- Covers the status lamp of a finned motor controller on a drone, and must let the light be seen from the side as well as from in front.
- Datum: the pod's centre, x along the arm, heights outward from the arm tube's axis; the controller sits on its mount at height 30.
- Case: ends at x −184, 62 mm wide with 6 mm corners; flat back at height 50.
- Lamp opening in that back: x −178 to −171, 28 mm wide.
- Two M3 screws that hold the case pass through it at x −177, 25 mm either side of the middle.
- The first cooling fin begins at x −161.5. Fins reach height 59, and nothing should stand above them.
- Hose-down, sun, stones thrown up by the rotors.
- 240,000 a year.

Light must leave sideways, so a flat window won't do. The lens is a 2 mm plate with a raised hollow bar over the lamp opening, moulded in clear polycarbonate, which takes stone hits better than acrylic. The grade must be UV-stabilised, as plain polycarbonate yellows and turns brittle in the sun.

The bar is 39 mm wide at its foot and rises 9 mm, level with the fins, which then take a scrape along with it. Its walls are 2 mm like the plate, so it cools evenly and stays clear. The top edges are rounded 2 mm.

The plate spans x −182.6 to −164. That leaves a rim of 2.5 mm for sealant along the bar's long sides, and 2.5 mm to the first fin. Two 3.5 mm holes let the case's own screws clamp the lens, so it needs none of its own.

CAD program (CadQuery, mm):

```python
"""ESC lens."""

import math
import cadquery as cq

DRAFT = 1.5
WALL = 2  # mouldings and small castings
INSIDE_R = WALL / 2
ROOT_R = WALL / 4
CLEAR = {3: 3.4, 4: 4.5, 5: 5.5, 6: 6.6, 8: 8.4}  # ISO 273 clearance holes
SIDES = (1, -1)
ESC_X = (-184, -16)
ESC_HALF = 31
ESC_BACK = 50
ESC_FIN_TOP = 59
ESC_SCREWS = [(x, s * 25) for x in (-177, -23) for s in SIDES]


def tan(angle):
    return math.tan(math.radians(angle))


def rect(x0, x1, y0, y1, radius, inset=0.0):
    """Sketch of a rectangle with round corners, moved inwards by the inset."""
    return (
        cq.Sketch()
        .push([((x0 + x1) / 2, (y0 + y1) / 2)])
        .rect(x1 - x0 - 2 * inset, y1 - y0 - 2 * inset)
        .reset()
        .vertices()
        .fillet(radius - inset)
        .reset()
    )


def pad(sketch, start, end):
    """Extrudes a sketch between two heights; it narrows from start to end by the draft."""
    return cq.Workplane("XY", origin=(0, 0, start)).placeSketch(sketch).extrude(end - start, taper=DRAFT)


edge = (ESC_X[0] + 1.4, -164, 1.4 - ESC_HALF, ESC_HALF - 1.4, 4.5)

dome = pad(rect(*edge[:2], -20, 20, 4, 0.5), ESC_BACK, ESC_FIN_TOP).faces(">Z").edges().fillet(2)
cavity = pad(rect(*edge[:2], -20, 20, 4, 2.5), ESC_BACK, ESC_FIN_TOP - 2).faces(">Z").edges().fillet(INSIDE_R)
screw_holes = (
    cq.Workplane("XY", origin=(0, 0, ESC_BACK))
    .pushPoints(ESC_SCREWS[:2])
    .circle((CLEAR[3] + 0.1) / 2 - WALL * tan(DRAFT))
    .extrude(WALL, taper=-DRAFT)
)

# the root of the dome has a small radius, to leave room for the screw heads
seat = ESC_BACK + WALL
lens = (
    pad(rect(*edge), ESC_BACK, seat)
    .union(dome)
    .edges(cq.selectors.BoxSelector((edge[0], -20, seat - 0.1), (edge[1], 20, seat + 0.1), boundingbox=True))
    .fillet(ROOT_R)
    .cut(cavity)
    .cut(screw_holes)
)

result = lens
```
